A slicing blade's spindle turns at 3,000 rpm in two 6902 ball bearings (15 mm bore, 28 mm outside). Their facing sides are 5 mm apart. This part keeps the two inner rings at that distance on the 15 mm shaft and passes thrust from one to the other, up to 450 N.

It turns with the shaft and must not touch the standing outer rings or the cages; the inner rings are about 19 mm across. It is closed in behind a seal. 300 are needed yearly.

This is a plain sleeve, 5 mm long, turned from 304 tube. The length is what matters, with both faces square, because they set the rings.

The 15.2 mm bore slips over the ground shaft without scraping it, and the bearings do the centring. At 18.5 mm outside, the sleeve stays within the inner rings' faces, clear of everything that stands still. That leaves an end face of 87 mm², so 450 N presses with 5 MPa. A thinner wall would carry the load too, but it would be harder to face squarely.

The model, in CadQuery:

```python
"""Inner spacer."""

import cadquery as cq

BLADE_BEARING_SS = (-21, -9)
BLADE_BEARING_W = 7

result = (
    cq.Workplane("XY")
    .circle(18.5 / 2)
    .circle(15.2 / 2)
    .extrude(BLADE_BEARING_SS[1] - BLADE_BEARING_SS[0] - BLADE_BEARING_W)
)
```
